Inside a robot's sealed dome a camera tilts 35° each way. Needed: the bracket that carries the camera and its tilt servo from a bulkhead. Ten a year, dry air, some vibration.

Datum: middle of the tilt axis; x along it, y to the rear. The bulkhead's face is at y 90, with M4 threads at x ±30 on the axis's level. The camera's cradle is 100 mm wide, has a 0.8 mm washer on each side and turns on Ø4 shoulders 5 mm long. It swings within 43 mm behind the axis.

The servo's shaft points to −x at y 60. Its body is 22.8 × 12.2 mm, from y 54 to 77. Its ears lie inside the bracket, with M2 screws at y 51.4 and 79.2 that enter from inside.

Camera and cradle weigh 0.35 kg, and the robot may lie on its side. Everything must pass a Ø154 ring.

Two pivots facing each other and a flat bulkhead behind call for a U. Bent from one 3 mm sheet, it needs no joints, and 5052 takes the 3 mm inside radius without cracking. Laser cutting and two bends suit ten a year. The pivot holes are drilled after bending, in a jig, so that they lie in line.

The legs stand 102.4 mm apart inside. Cradle and washers take 101.6, which leaves 0.8 mm of play. At 28 mm high, the yoke passes the ring easily.

The servo's output reaches out through a 23.3 × 12.7 mm window in the −x leg, and the M2 threads are cut in the sheet itself. A driver could not get at those screws from inside, so the other leg has two 5.5 mm holes opposite them.

The window is the weak place. With the robot on its side and one leg carrying all, 3.4 N · 77 mm on 15.3 × 3 mm gives about 11 MPa.

The part in CadQuery (millimetres):

```python
"""Camera yoke."""

import cadquery as cq

SIDES = (1, -1)
CLEARANCE = {2: 2.4, 3: 3.4, 4: 4.5, 5: 5.5, 6: 6.6}  # ISO 273, medium
BRACKET_T, BRACKET_R = 3, 3  # sheet and inside bend radius of cradle and yoke
PIVOT_SCREW = (4, 5, 3, 3)
LINK_L = 60
YOKE_HALF, YOKE_H = 54.2, 28
YOKE_BACK = 90
SERVO_L = 22.8
SERVO_W = 12.2
SERVO_AXIS = 6.1
SERVO_HOLES = (8.6, -19.2)
YOKE_SCREW_X = 30

SERVO_WINDOW = (SERVO_L + 0.5, SERVO_W + 0.5)
SERVO_WINDOW_Y = LINK_L + SERVO_L / 2 - SERVO_AXIS
SERVO_SCREWS = [(LINK_L - x, 0) for x in SERVO_HOLES]

# the inside of the bent channel, open towards -y
inside = (
    cq.Workplane("XY")
    .box(2 * (YOKE_HALF - BRACKET_T), YOKE_BACK - BRACKET_T + YOKE_H, 2 * YOKE_H)
    .edges("|Z and >Y")
    .fillet(BRACKET_R)
    .translate((0, (YOKE_BACK - BRACKET_T - YOKE_H) / 2, 0))
)

# the side view has round ends
yoke = (
    cq.Workplane("YZ")
    .moveTo(0, -YOKE_H / 2)
    .lineTo(YOKE_BACK, -YOKE_H / 2)
    .lineTo(YOKE_BACK, YOKE_H / 2)
    .lineTo(0, YOKE_H / 2)
    .threePointArc((-YOKE_H / 2, 0), (0, -YOKE_H / 2))
    .close()
    .extrude(YOKE_HALF, both=True)
    .edges("|Z and >Y")
    .fillet(BRACKET_R + BRACKET_T)
    .cut(inside)
)

left = cq.Workplane("YZ", origin=(-YOKE_HALF, 0, 0))
right = cq.Workplane("YZ", origin=(YOKE_HALF, 0, 0))
back = cq.Workplane("XZ", origin=(0, YOKE_BACK, 0))

yoke = (
    yoke
    # the servo's window, and its M2 threads
    .cut(left.center(SERVO_WINDOW_Y, 0).rect(*SERVO_WINDOW).extrude(BRACKET_T))
    .cut(left.pushPoints(SERVO_SCREWS).circle(2 / 2).extrude(BRACKET_T))
    # a driver reaches the servo's screws through these
    .cut(right.pushPoints(SERVO_SCREWS).circle(CLEARANCE[5] / 2).extrude(-BRACKET_T))
    # pivots
    .cut(cq.Workplane("YZ").circle((PIVOT_SCREW[0] + 0.1) / 2).extrude(YOKE_HALF, both=True))
    # screws in the back
    .cut(
        back.pushPoints([(side * YOKE_SCREW_X, 0) for side in SIDES])
        .circle(CLEARANCE[4] / 2)
        .extrude(BRACKET_T)
    )
)

result = yoke
```
